A gimbal camera is enclosed by two half cases that meet on its middle plane; this is the left half, which the tilt motor turns. From the tilt axis, with x aft, y up and z out from the middle plane, the motor's face lies at z 8, with M1.6 threads at y ±4.2 and a 3.2 mm hollow shaft for two flexes, each 2.4 mm wide. The camera module has an 8 mm lens pointing forward on the axis's level, a holder 7 mm high, and a sensor board 0.96 mm thick at x 2.8 to 3.7, reaching y ±5.5 and z 5.2. A 1.7 mm thread-forming screw comes through the other half at x 6.4, y 0 and reaches z 5.6. The case tilts from 20° up to 90° down, and screw heads behind it leave a radius of 10.5 mm. Motor torque peaks at 3 mN m, and the module must not shift, or the picture shakes. 50,000 are needed a year.

The half must be light and hold the module square, at almost no load. Moulded ABS does that, drawn along the tilt axis so that one core forms the whole inside.

The outline is 16.3 × 14.4 mm with 3.5 mm corners. The rounded rear corners turn at a radius of 10 mm, inside the 10.5 mm allowed. Side walls are 1.1 mm thick; the face against the motor is 1.3 mm and has two 1.8 mm screw holes and a 3.4 mm hole for the flexes.

Two pairs of ribs locate the sensor board's upper and lower edges in a gap that narrows to about 1.03 mm, 0.07 mm over the board, so the module is trapped without screws of its own. The ribs alone would still let it move: over the board's height of 11 mm the play would let it tip by 0.07 / 11 = 0.0064 rad, or 0.4°, either way, which would move the picture by 6 cm at a distance of 10 m. So a drop of epoxy in the upper and in the lower gap fixes the board, and until it sets, a jig in the other half's place holds the module square. The drops lie some 9 mm apart: even if the motor's whole peak torque passed through them, each would carry 3 / 9 = 0.33 N, or 0.17 MPa on 2 mm², and epoxy holds on ABS at well over 1 MPa. A failed module is replaced together with this half and the motor, whose screws it partly covers. Whether any shake is left in the picture is to be tested.

The heads of the motor's two screws lie inside the case and reach up to 1.6 mm from their axes. Front ribs as thick as the rear ones, nominally 1.1 mm, would begin at x 1.55 and collide with the heads by 0.05 mm. The front ribs are therefore nominally 0.8 mm thick and begin at x 1.85, which clears the heads by 0.25 mm, or by 0.15 mm if a screw sits 0.1 mm off centre in its hole. Half of an 8.1 mm hole surrounds the lens. Behind the board, at x 6.4, a boss with a 1.3 mm pilot hole takes the one screw that closes the case.

The model, in FreeCAD:

```python
"""Camera case left."""

import math
import FreeCAD as App
import Part
from FreeCAD import Vector

SIDES = (1, -1)
GIMBAL_HOLES = 8.4
CAMERA_HALF = 8
CAMERA = (-7.5, 8.8, -7.2, 7.2, 3.5)
LENS_D = 8
CAMERA_SCREW = (6.4, 0)


def tan(angle):
    return math.tan(math.radians(angle))


def outline(x0, x1, y0, y1, r=0, z=0, grow=0):
    """A closed wire at height z around a rectangle with corners of radius r, offset outward by grow."""
    x0, x1, y0, y1 = x0 - grow, x1 + grow, y0 - grow, y1 + grow
    if not r:
        return Part.makePolygon([Vector(x0, y0, z), Vector(x1, y0, z), Vector(x1, y1, z), Vector(x0, y1, z), Vector(x0, y0, z)])
    r += grow
    bends = []
    for x, y, start in ((x0 + r, y0 + r, 180), (x1 - r, y0 + r, 270), (x1 - r, y1 - r, 0), (x0 + r, y1 - r, 90)):
        angles = [math.radians(start + turn) for turn in (0, 45, 90)]
        bends.append([Vector(x + r * math.cos(a), y + r * math.sin(a), z) for a in angles])
    edges = []
    for (a, middle, b), following in zip(bends, bends[1:] + bends[:1]):
        edges.append(Part.Arc(a, middle, b).toShape())
        edges.append(Part.LineSegment(b, following[0]).toShape())
    return Part.Wire(edges)


def prism(corners, start, end, draft=1, grow=0):
    """An outline drawn from start to end, narrowing by the draft."""
    levels = sorted([(start, grow), (end, grow - abs(end - start) * tan(draft))])
    return Part.makeLoft([outline(*corners, z=z, grow=offset) for z, offset in levels], True, True)


def bore(place, d, bottom, top):
    """A round hole, d across, between two heights."""
    return Part.makeCylinder(d / 2, top - bottom, Vector(*place, bottom))


GIMBAL_PAIR = [(0, side * GIMBAL_HOLES / 2) for side in SIDES]
FLEX_WAY = 3.4

half = prism(CAMERA, 0, CAMERA_HALF)
half = half.cut(prism(CAMERA, -1, CAMERA_HALF - 1.3, 1, -1.1))
half = half.cut(Part.makeCylinder((LENS_D + 0.1) / 2, 5, Vector(-5, 0, 0), Vector(-1, 0, 0)))

# Ribs that hold the sensor's board, which is bonded between them; the front pair is thinner, to clear the heads of the motor's screws
ribs = [
    prism((x0, x1, *sorted((way * 3.8, way * 6.6))), CAMERA_HALF - 1, 0, 0.5, 0.05)
    for x0, x1 in ((1.9, 2.7), (3.8, 4.9))
    for way in SIDES
]
height = CAMERA_HALF - 1
boss = Part.makeCone(3.7 / 2, 3.7 / 2 + height * tan(0.7), height, Vector(*CAMERA_SCREW, 0))
half = half.multiFuse(ribs + [boss]).removeSplitter()

half = half.cut(bore(CAMERA_SCREW, 1.3, -1, 6.1))
for place in GIMBAL_PAIR:
    half = half.cut(bore(place, 1.8, 5, CAMERA_HALF + 1))
half = half.cut(bore((0, 0), FLEX_WAY, 5, CAMERA_HALF + 1))

result = half.removeSplitter()
Part.show(result)
```
